Open body of a robot's outer arm. All mm; datum: elbow axis and underside, x towards the spindle.

- Elbow drive, from below: 142 rim seated at z 19, 116 body, twelve M6 on a 130 circle from 15°, 5 mm dowel at (65, 0).
- Spindle, x 450: lower nut, 66 body, 86 flange seated at z 10, six M5 on 75; upper nut's carrier, 88 spigot, at z 78, six M4 on 96 at ±21, ±63 and ±105°.
- Motor plates, 60 x 124: x 185.3, z 78; x 110.3, z 56. M5 at ±18, ±55; 8 mm adjuster stems 41 ahead, each locked by an M3 screw down its middle.
- At z 78: cover M4 (-33, ±68), (391, ±53.5); cable stand M4 (36/60, ±68), (-77, 0); board M3 (260/320, 0); panel M5 (349, 0).
- Below: stop plate M8 (113/180, ±13); belly cover M4 (348/398, ±13); zero notches in the edge at (0, -89) and (450, -65).
- Bending at the elbow: 585 N m, from the lift drive's peak of 1300 N at the spindle.
- 500 yearly.

Belts and motors go in from above, so the body is a trough with its floor below and its walls as beams. Cut from solid it would start as a 23 kg block. A pressure-casting die does not pay at 500 a year, so I sand-cast it in A356 and mill the seats.

The outside leans in 3° and the inside has 1.5° of draft. The walls therefore run from about 11 mm at the floor to 6 at the rim. Even two walls of 6 x 78 mm alone would see only 585,000 / (2 × 6 × 78² / 6) = 48 MPa.

The floor is 8 mm thick. Round the elbow it rises to 33 mm, which leaves 14 mm of metal over the drive's seat, and 12 under its screws. Bosses on the walls carry the motor plates, and posts carry the adjusters, board and panel. The lower adjuster's post is oblong, 20 mm across the arm and 14 along it, to be stiffer than a round one and still leave room for the motor's pulley. The posts are thick for this floor, so each gets a chill in the mould.

The part in CadQuery (millimetres):

```python
"""Tray."""

import math
import cadquery as cq


def ring(count, circle, start=0):
    """Points evenly spaced on a bolt circle."""
    return [polar(circle / 2, start + 360 * k / count) for k in range(count)]


def polar(radius, angle):
    return radius * math.cos(math.radians(angle)), radius * math.sin(math.radians(angle))


def both_sides(*points):
    return [(x, side * y) for x, y in points for side in (1, -1)]


def belt_centres(drive):
    """Distance between the two pulleys in an endless belt."""
    straight = BELT_PITCH * (drive["belt"] - (drive["pinion"] + drive["teeth"]) / 2)
    step = BELT_PITCH * (drive["teeth"] - drive["pinion"]) / math.pi
    return round((straight + math.sqrt(straight**2 - 2 * step**2)) / 4, 1)


ARM_2 = 450
PITCH = {3: 0.5, 4: 0.7, 5: 0.8, 6: 1, 8: 1.25, 10: 1.5, 12: 1.75}
CLEAR = {3: 3.4, 4: 4.5, 5: 5.5, 6: 6.6, 8: 9, 10: 10.5, 12: 12.5}
DOWEL_D = 5
DOWEL_SOCKET = 5.5
LEAD_IN = 0.5
ZERO_MARK_W, ZERO_MARK_DEPTH = 3.175, 4  # notches that line up in pairs at each hinge's zero
BRAKE_BOARD_X = 290
BRAKE_BOARD_HOLES = [(-30, 0), (30, 0)]
CAST_DRAFT = 1.5
HOUSING_D = 142
HOUSING_SEAT = 32
HOUSING_WAY_D = 118
HOUSING_FLOOR = 12
HOUSING_SCREWS = ring(12, 130, 15)
HOUSING_DOWEL = (65, 0)
ARM_BOTTOM = 344
ARM_H = 93
ARM_TOP = ARM_BOTTOM + ARM_H
BELT_PITCH = 5
LIFT = dict(teeth=40, pinion=24, belt=138)
ROLL = dict(teeth=48, pinion=30, belt=175)  # twelve teeth in mesh carry 1690 N, and the peak pulls 1260
LIFT_X, ROLL_X = ARM_2 - belt_centres(LIFT), ARM_2 - belt_centres(ROLL)
MOTOR_PLATE_L = 60
MOTOR_PLATE_SCREWS = both_sides((-18, 55), (18, 55))
CAM_D = 20
CAM_SET = 1
CAM_STEM_D = 8
CAM_STEM = 8
CAM_THREAD = 19.5
CAM_X = (MOTOR_PLATE_L + CAM_D) / 2 + CAM_SET
TRAY_BOTTOM, TRAY_H, TRAY_REAR_R, TRAY_NOSE_R, TRAY_DRAFT, TRAY_EDGE = 450, 78, 89, 65, 3, 1.5
TRAY_FLOOR, ROOM_REAR_R, ROOM_NOSE_R, ROOM_END, THROAT_W, CAST_R = 8, 79, 55, 416, 84, 5.5
TRAY_GAP = TRAY_BOTTOM - ARM_TOP
ELBOW_SEAT = HOUSING_SEAT - TRAY_GAP
ELBOW_BOSS_R, ELBOW_BOSS_H, SPOT_D = 80, 33, 14
NOSE_BORE, SPLINE_SEAT, ROLL_SEAT, ROLL_BOSS_H, ROLL_SEAT_W = 88, 10, 56, 59, 128
BOSS_D, POST_D, CAM_PAD_D, PLATE_THREAD, SMALL_THREAD = 16, 14, 24, 15, 10
CAM_POST_W = 20  # the roll cam's post is oblong, stiff and out of the pinion's way
STOP_X = 165
STOP_SCREWS, STOP_BOSS_D, STOP_BOSS_H = both_sides((-52, 13), (15, 13)), 18, 12
NUT_BODY_D = 66
NUT_SCREWS = ring(6, 75, 30)
NUT_HOUSING_SCREWS, NUT_HOUSING_THREAD = both_sides(*[polar(48, angle) for angle in (21, 63, 105)]), 13
POD_SCREWS = both_sides((-102, 13), (-52, 13))
COVER_SCREWS = [(*polar(75.5, 116), 116), (391, 53.5, 87)]  # x, y and the way its channel opens; mirrored
STAND_X = 48
STAND_L = 40
STAND_Y = 55
STAND_R = 3
STAND_FOOT_SCREWS = [(-12, 68), (12, 68)]
REAR_STRIP_FOOT_SCREWS = [(0, 77)]
PANEL_POST = (349, 0)


def bore(points, z, d, depth):
    """Round holes from height z, upward or, with a negative depth, downward."""
    return cq.Workplane(origin=(0, 0, z)).pushPoints(points).circle(d / 2).extrude(depth)


def tapped(points, z, size, depth):
    """Threaded holes down from height z, with their core drillings."""
    core = bore(points, z, size - PITCH[size], -depth - 3 * PITCH[size])
    return bore(points, z, size, -depth).union(core)


def reamed(points, z, depth, d=DOWEL_D):
    return bore(points, z, d, depth).union(bore(points, z, d - 0.2, depth + math.copysign(0.6, depth)))


def stadium(rear, nose, z=0):
    """Plan of the outer arm: round about the elbow and about the quill."""
    lean = 90 - math.degrees(math.asin((rear - nose) / ARM_2))
    (x0, y0), (x1, y1) = polar(rear, lean), polar(nose, lean)
    return (
        cq.Workplane(origin=(0, 0, z))
        .moveTo(x0, -y0)
        .lineTo(ARM_2 + x1, -y1)
        .threePointArc((ARM_2 + nose, 0), (ARM_2 + x1, y1))
        .lineTo(x0, y0)
        .threePointArc((-rear, 0), (x0, -y0))
        .close()
    )


def rise(height, angle):
    return height * math.tan(math.radians(angle))


def moved(points, x):
    return [(x + u, v) for u, v in points]


LIFT_PLATE_SCREWS, ROLL_PLATE_SCREWS = moved(MOTOR_PLATE_SCREWS, LIFT_X), moved(MOTOR_PLATE_SCREWS, ROLL_X)
LIFT_CAM, ROLL_CAM = (LIFT_X + CAM_X, 0), (ROLL_X + CAM_X, 0)
BOARD_POSTS = moved(BRAKE_BOARD_HOLES, BRAKE_BOARD_X)
COVER_HOLES = both_sides(*[(x, y) for x, y, _ in COVER_SCREWS])
STAND_HOLES = both_sides(*moved(STAND_FOOT_SCREWS, STAND_X))
CHANNELS = [(x, side * y, side * way) for x, y, way in COVER_SCREWS for side in (1, -1)]
REAR_STRIP_HOLES = [(-y, x) for x, y in REAR_STRIP_FOOT_SCREWS]
TRAY_MARKS = [(0, -TRAY_REAR_R), (ARM_2, -TRAY_NOSE_R)]
CAM_SEATS = [(LIFT_CAM, TRAY_H), (ROLL_CAM, ROLL_SEAT)]


def wall_bosses(points, height):
    """The bosses that stand out from the tray's side walls."""
    return (
        cq.Workplane()
        .pushPoints([(x, y + math.copysign(BOSS_D, y)) for x, y in points])
        .slot2D(3 * BOSS_D, BOSS_D, 90)
        .extrude(height)
    )


def tray_mouth(bosses, z):
    """Plan of the room in the tray, at height z"""
    end = cq.Workplane().center(ROOM_END + ARM_2 / 2, 0).rect(ARM_2, ARM_2).extrude(z)
    throat = (
        cq.Workplane()
        .moveTo(2 * ROOM_END - ARM_2, -THROAT_W / 2)
        .lineTo(ARM_2, -THROAT_W / 2)
        .threePointArc((ARM_2 + THROAT_W / 2, 0), (ARM_2, THROAT_W / 2))
        .lineTo(2 * ROOM_END - ARM_2, THROAT_W / 2)
        .close()
        .extrude(z)
    )
    stands = (
        cq.Workplane()
        .pushPoints(both_sides((STAND_X, STAND_Y + STAND_L / 2 + STAND_R)))
        .rect(STAND_L, STAND_L)
        .extrude(z)
        .edges("|Z")
        .fillet(BOSS_D / 2)
    )
    block = (
        stadium(ROOM_REAR_R, ROOM_NOSE_R)
        .extrude(z)
        .cut(end)
        .union(throat)
        .cut(wall_bosses(bosses, z))
        .cut(stands)
    )
    for x, y, way in [*CHANNELS, (*REAR_STRIP_HOLES[0], 180)]:
        u, v = polar(POST_D / 2, way)
        block = block.cut(
            cq.Workplane().pushPoints([(x + u, y + v)]).slot2D(2 * POST_D - 2, POST_D - 2, way).extrude(z)
        )
    outline = block.faces(">Z").val().outerWire()
    for grow in (-CAST_R, 2 * CAST_R, -CAST_R):  # rounds every corner
        outline = outline.offset2D(grow)[0]
    return cq.Workplane(origin=(0, 0, z)).newObject([outline]).toPending()


def tray_casting(stock=0):
    """The tray as cast, with stock under the floor, on the rim and on the spline nut's seat."""
    top = TRAY_H + stock
    room = (
        tray_mouth(LIFT_PLATE_SCREWS + ROLL_PLATE_SCREWS, top)
        .extrude(TRAY_FLOOR - top, taper=CAST_DRAFT)
        .faces("<Z")
        .edges()
        .fillet(CAST_R / 2)
        .union(tray_mouth(LIFT_PLATE_SCREWS, top).extrude(ROLL_BOSS_H - top, taper=CAST_DRAFT))
    )
    for points, d, height in (
        ([(0, 0)], 2 * ELBOW_BOSS_R, ELBOW_BOSS_H),
        ([(ARM_2, 0)], THROAT_W, SPLINE_SEAT + stock),
        (BOARD_POSTS, POST_D, top + 1),
        ([LIFT_CAM, PANEL_POST], BOSS_D, top + 1),
        (moved(STOP_SCREWS, STOP_X), STOP_BOSS_D, STOP_BOSS_H),
    ):
        room = room.cut(
            cq.Workplane()
            .pushPoints(points)
            .circle(d / 2 + rise(height, CAST_DRAFT))
            .extrude(height, taper=CAST_DRAFT)
        )
    spread = 2 * rise(ROLL_BOSS_H, CAST_DRAFT)
    room = room.cut(
        cq.Workplane()
        .pushPoints([ROLL_CAM])
        .slot2D(CAM_POST_W + spread, POST_D + spread, 90)
        .extrude(ROLL_BOSS_H, taper=CAST_DRAFT)
    )
    floor = room.faces("<Z").val()
    room = room.newObject([edge for post in floor.innerWires() for edge in post.Edges()]).fillet(CAST_R / 2)
    flare = rise(stock, TRAY_DRAFT)
    return (
        stadium(TRAY_REAR_R + flare, TRAY_NOSE_R + flare, -stock)
        .extrude(top + stock, taper=TRAY_DRAFT)
        .cut(room)
    )


tray = tray_casting()
for z, way, lean in ((0, 1, 0), (TRAY_H, -1, rise(TRAY_H, TRAY_DRAFT))):  # chamfers round foot and rim
    core = cq.Solid.makeLoft(
        [
            stadium(TRAY_REAR_R - lean - TRAY_EDGE + h, TRAY_NOSE_R - lean - TRAY_EDGE + h, z + way * h).val()
            for h in (0, 2 * TRAY_EDGE)
        ],
        True,
    )
    edge = stadium(TRAY_REAR_R + TRAY_EDGE, TRAY_NOSE_R + TRAY_EDGE, z).extrude(2 * TRAY_EDGE * way)
    tray = tray.cut(edge.cut(cq.Workplane(obj=core)))

# elbow
tray = (
    tray.cut(bore([(0, 0)], 0, HOUSING_D, ELBOW_SEAT))
    .cut(cq.Workplane().circle(HOUSING_D / 2 + LEAD_IN).extrude(LEAD_IN, taper=45))
    .cut(bore([(0, 0)], 0, HOUSING_WAY_D, ELBOW_BOSS_H))
    .cut(bore(HOUSING_SCREWS, ELBOW_BOSS_H, SPOT_D, -(ELBOW_BOSS_H - ELBOW_SEAT - HOUSING_FLOOR)))
    .cut(bore(HOUSING_SCREWS, ELBOW_BOSS_H, CLEAR[6], -ELBOW_BOSS_H))
    .cut(reamed([HOUSING_DOWEL], ELBOW_SEAT, DOWEL_SOCKET))
)

# nose
tray = (
    tray.cut(bore([(ARM_2, 0)], TRAY_H, NOSE_BORE, SPLINE_SEAT - TRAY_H))
    .cut(bore([(ARM_2, 0)], TRAY_H, NUT_BODY_D, -TRAY_H))
    .cut(tapped(moved(NUT_HOUSING_SCREWS, ARM_2), TRAY_H, 4, NUT_HOUSING_THREAD))
    .cut(bore(moved(NUT_SCREWS, ARM_2), SPLINE_SEAT, 5, -SPLINE_SEAT))
)

# motor plates and their cams
tray = (
    tray.cut(
        cq.Workplane(origin=(ROLL_X, 0, ROLL_SEAT)).box(
            MOTOR_PLATE_L, ROLL_SEAT_W, TRAY_H, centered=(True, True, False)
        )
    )
    .cut(bore([ROLL_CAM], ROLL_SEAT, CAM_PAD_D, TRAY_H))
    .cut(tapped([*LIFT_PLATE_SCREWS, PANEL_POST], TRAY_H, 5, PLATE_THREAD))
    .cut(tapped(ROLL_PLATE_SCREWS, ROLL_SEAT, 5, PLATE_THREAD))
)
for cam, z in CAM_SEATS:
    tray = tray.cut(reamed([cam], z, -(CAM_STEM + LEAD_IN), CAM_STEM_D)).cut(tapped([cam], z, 3, CAM_THREAD))

# small screws and zero marks
tray = (
    tray.cut(tapped(COVER_HOLES + STAND_HOLES + REAR_STRIP_HOLES, TRAY_H, 4, SMALL_THREAD))
    .cut(tapped(BOARD_POSTS, TRAY_H, 3, SMALL_THREAD))
    .cut(bore(moved(STOP_SCREWS, STOP_X), 0, 8, STOP_BOSS_H))
    .cut(bore(moved(POD_SCREWS, ARM_2), 0, 4, TRAY_FLOOR))
    .cut(
        cq.Workplane()
        .pushPoints(TRAY_MARKS)
        .slot2D(2 * ZERO_MARK_DEPTH, ZERO_MARK_W, 90)
        .extrude(ZERO_MARK_DEPTH)
    )
)

result = tray
```
